Design the driven gear that tilts a welding positioner's cradle, 200 a year. It mounts on the cradle's flat side wall, 12.7 mm thick, which reaches 47 mm above the tilt axis, 27 mm below it, 151 mm forward and 220 mm back. A trunnion with a 65.9 mm round flange sits on the same wall at the axis, and a fixed frame plate runs parallel to the wall, 35.3 mm away. The driving pinion has 18 teeth of module 4 and 20 degrees; its axis is 260 mm from the tilt axis, behind it and 31 degrees below horizontal. The cradle tilts 135 degrees forward, and may overrun by 2 degrees at level and 12 at the far end. A jam can put 1,320 Nm through the gear. Spatter and dust are about.

With 260 mm centres and 18 pinion teeth, the full circle has 112 teeth and a tip radius of 228 mm. Only part of it ever meshes, so I cut the disc off 43 mm above the axis. With the overrun, contact ends about 13 degrees, or four teeth, before the front tip.

The blank is 25.4 mm C45 plate, which leaves 9.9 mm to the frame. It is cut, milled, hobbed and hardened. A jam puts 1,320 / 0.224 = 5.9 kN on a tooth, about 130 MPa at its root.

Four M10 screws clamp it, with heads sunk 11 mm to stay clear of the frame. Two 10 mm dowels carry the torque: 6.9 kN each from the moment and 2.9 kN from the direct push, about 125 MPa in shear. The 66 mm bore clears the trunnion's flange. Four 9 mm holes hold the blank for machining.

CAD program (build123d, mm):

```python
"""Sector, centred on the tilt axis with the cradle level: x points back and y up.
z = 0 is the face toward the frame; the face at z = THICK lies on the cradle's wall."""

from math import acos, cos, degrees, pi, radians, sin, tan
from build123d import *

THICK = 25.4
CLEAR = {3: 3.4, 4: 4.5, 5: 5.5, 6: 6.6, 8: 9, 10: 11}
LEAD_IN = 0.5
TRUNNION_D = 66
MODULE = 4
SECTOR_TEETH = 112
BACKLASH = 0.2
SECTOR_ROOT_R = 1.5
SECTOR_R = MODULE * (SECTOR_TEETH + 2) / 2
SECTOR_TOP = 43
SECTOR_SCREWS = [(x, 0) for x in (-120, -70, 70, 120)]
SECTOR_DOWELS, SECTOR_DOWEL = [(-95, 12), (95, 12)], 10
SECTOR_CBORE, SECTOR_CBORE_DEPTH = 18, 11
SECTOR_CLAMPS = [(-175, -20), (175, -20), (-95, -150), (95, -150)]  # hold it for machining
LOW = (Align.CENTER, Align.CENTER, Align.MIN)


def polar(r, angle):
    return r * cos(radians(angle)), r * sin(radians(angle))


def boss(d, z0, z1, mode=Mode.ADD):
    with Locations((0, 0, min(z0, z1))):
        Cylinder(d / 2, abs(z1 - z0), align=LOW, mode=mode)


def bore(d, z0, z1):
    boss(d, z0, z1, Mode.SUBTRACT)


def lead_in(d, z, way):
    """The chamfer of a bore's mouth at height z; way is 1 if the mouth looks up."""
    radii = (d / 2, d / 2 + LEAD_IN)[::way]
    with Locations((0, 0, z - way * LEAD_IN / 2)):
        Cone(*radii, LEAD_IN, mode=Mode.SUBTRACT)


def tooth_gap(module, teeth, backlash, root_r):
    """The gap between two involute teeth of 20 degrees, centred on +x."""
    pitch = module * teeth / 2
    base, root, tip = pitch * cos(radians(20)), pitch - 1.25 * module, pitch + module + 0.5
    involute = lambda r: tan(acos(base / r)) - acos(base / r)
    half = lambda r: degrees(pi / 2 / teeth + backlash / 2 / pitch - involute(pitch) + involute(r))
    first = max(base, root)
    radii = [first + (tip - first) * (k / 6) ** 1.5 for k in range(7)]
    with BuildSketch() as sketch:
        with BuildLine():
            for side in (-1, 1):
                Spline(*[polar(r, side * half(r)) for r in radii])
                if base > root:
                    Line(polar(root, side * half(base)), polar(base, side * half(base)))
            ThreePointArc(polar(root, -half(first)), (root, 0), polar(root, half(first)))
            Line(polar(tip, -half(tip)), polar(tip, half(tip)))
        make_face()
        fillet(sketch.vertices().group_by(Axis.X)[0], root_r)
    return sketch.sketch


gap = tooth_gap(MODULE, SECTOR_TEETH, BACKLASH, SECTOR_ROOT_R)
with BuildPart() as part:
    with BuildSketch():
        Circle(SECTOR_R)
        with Locations((0, SECTOR_TOP)):
            Rectangle(2 * SECTOR_R, SECTOR_R, align=(Align.CENTER, Align.MIN), mode=Mode.SUBTRACT)
        with PolarLocations(0, SECTOR_TEETH, 180 / SECTOR_TEETH):
            add(gap, mode=Mode.SUBTRACT)
    extrude(amount=THICK)
    bore(TRUNNION_D, 0, THICK)
    lead_in(TRUNNION_D, 0, -1)
    with Locations(*SECTOR_SCREWS):
        bore(CLEAR[10], 0, THICK)
        bore(SECTOR_CBORE, 0, SECTOR_CBORE_DEPTH)
    with Locations(*SECTOR_DOWELS):
        bore(SECTOR_DOWEL, 0, THICK)
    with Locations(*SECTOR_CLAMPS):
        bore(CLEAR[8], 0, THICK)

result = part.part
```
